The fixed end of a hydraulic damper in a press base hangs from this piece. It is fixed to the vertical inner face of a 50 mm square tube with 6 mm corner radii. The damper's eye turns on a shoulder screw, 10 mm in diameter, with an M8 thread 13 mm long. The screw's axis lies level, square to that face and 25 mm below the tube's underside, and its shoulder seats 22 mm out from the face. The damper pushes and pulls almost level along the tube, with 1800 N at most. We build 300 presses a year.

The screw's seat is 22 mm from the tube, so a 22 mm square mild steel bar reaches it with no machining of the faces. One side is welded to the tube and the opposite side is the seat.

The bar is sawn 78 mm long. It runs 15 mm past the screw's axis at the bottom and 63 mm above it. That puts 38 mm alongside the tube, 32 mm of it on the flat above the corner radius, for the welds.

The bar bends where it leaves the flat, 31 mm above the screw: 1800 N × 31 mm = 56 Nm. On 22³/6 = 1775 mm³ that is 31 MPa, which leaves ample margin for the twist from the eye's offset.

The M8 thread is tapped right through. The 22 mm of metal holds all 13 mm of the screw's thread, and there is no blind hole to clean out after coating.

CAD program (CadQuery, mm):

```python
"""Damper lug. The origin is on the screw's axis, midway between the tube's face and the screw's seat; y points up."""

import cadquery as cq

DAMPER_LUG, DAMPER_LUG_END = (22, 78, 22), 15  # the bar, and its length below the screw's axis
hole_diameter = 8

result = (
    cq.Workplane("XY")
    .box(*DAMPER_LUG)
    .translate((0, DAMPER_LUG[1] / 2 - DAMPER_LUG_END, 0))
    .cut(cq.Workplane("XY").circle(hole_diameter / 2).extrude(DAMPER_LUG[2], both=True))
)
```
